The wheel of this combat robot overhangs its frame, and the outer axle bearing has to be carried out towards it. Design the piece that does so. A wedge also pivots on its outside.

Zero is the inner face of the frame's side plate, positive towards the wheel. The plate is 12.7 mm thick with a 50 mm bore, a recess 76.5 mm across and 5 deep on its inner face, and four M5 threads on a 62 mm circle. The bearing is 20 x 42 x 16 mm, from 34 to 50 mm; it must locate the axle both ways. A bronze bush of 49.9 to 50 mm bore turns on the outside from 13.3 to 24.8 mm. The wheel hub begins at 54 mm, and a 26 mm spacer turns inside the bearing's outer end.

Landing puts 7.4 kN on the bearing, radially. Dry, gritty floor. Four a year.

The load acts 29 mm outside the plate, so the tube root sees 7.4 kN x 29.3 mm = 217 N m. With 49.75 mm outside and 42.5 mm inside that is 38 MPa. Aluminium is ample, and 6061 turned from bar keeps it light.

The bearing goes in from the frame's side, against a shoulder at 50 mm. Behind it a circlip sits in a 44.5 mm groove, so the axle is held both ways. The seat is 41.98 mm for a tight fit; the bore before it is opened to 42.5 mm, so the bearing slides freely up to its seat. The outer lip is 2 mm thick with a 36 mm hole round the spacer, and ends 2 mm short of the hub.

A 76 x 5 mm flange sits in the plate's recess, held by four countersunk screws, and a 49.97 mm pilot centres it. Beyond the plate the outside drops to 49.75 mm for the bush. It is hard anodised, because bare aluminium would wear on grit.

CAD program (CadQuery, mm):

```python
"""Bearing housing."""

import cadquery as cq

PLATE = 12.7  # half inch aluminium
LEAD_IN = 0.5
CLEAR = {4: 4.5, 5: 5.5, 6: 6.6, 8: 8.4, 10: 10.5}
SINK_D = 11.2
SIDE_Z = 160
OUTER_BEARING = (20, 27, 42, 16)
OUTER_BEARING_Z = 194
OUTER_SEAT_D = OUTER_BEARING[2] - 0.02
CIRCLIP_GROOVE_D = 44.5
CIRCLIP_GROOVE_W = 1.85
HOUSING_LIP_D = 36
HOUSING_LIP = 2
HOUSING_D, HOUSING_FLANGE_D, HOUSING_FLANGE_T, HOUSING_PCD = 50, 76, 5, 62
HOUSING_SEAT_D, HOUSING_JOURNAL_D = HOUSING_D - 0.03, HOUSING_D - 0.25
HOUSING_SHOULDER = OUTER_BEARING_Z + OUTER_BEARING[3] - SIDE_Z
HOUSING_RELIEF_D = OUTER_BEARING[2] + 0.5  # the bearing slides freely up to its seat

# Carries the outer axle bearing out into the rim's dish; the wedge turns on its outside
end, seat_from = HOUSING_SHOULDER + HOUSING_LIP, OUTER_BEARING_Z - SIDE_Z
groove, groove_from = CIRCLIP_GROOVE_D / 2, seat_from - CIRCLIP_GROOVE_W
seat, relief, journal, flange = OUTER_SEAT_D / 2, HOUSING_RELIEF_D / 2, HOUSING_JOURNAL_D / 2, HOUSING_FLANGE_D / 2
housing = (
    cq.Workplane("XZ")
    .polyline([
        (relief + LEAD_IN, 0), (flange - LEAD_IN, 0), (flange, LEAD_IN), (flange, HOUSING_FLANGE_T), (HOUSING_SEAT_D / 2, HOUSING_FLANGE_T),
        (HOUSING_SEAT_D / 2, PLATE - 0.5), (journal, PLATE), (journal, end - 1), (journal - 1, end), (HOUSING_LIP_D / 2, end),
        (HOUSING_LIP_D / 2, HOUSING_SHOULDER), (seat, HOUSING_SHOULDER), (seat, seat_from + 0.5), (relief, seat_from), (groove, seat_from),
        (groove, groove_from), (relief, groove_from), (relief, LEAD_IN)])
    .close()
    .revolve(360, (0, 0, 0), (0, 1, 0))
    .faces("<Z")
    .workplane(origin=(0, 0, 0))
    .polarArray(HOUSING_PCD / 2, 45, 360, 4)
    .cskHole(CLEAR[5], SINK_D, 90, depth=HOUSING_FLANGE_T)
)

result = housing
```
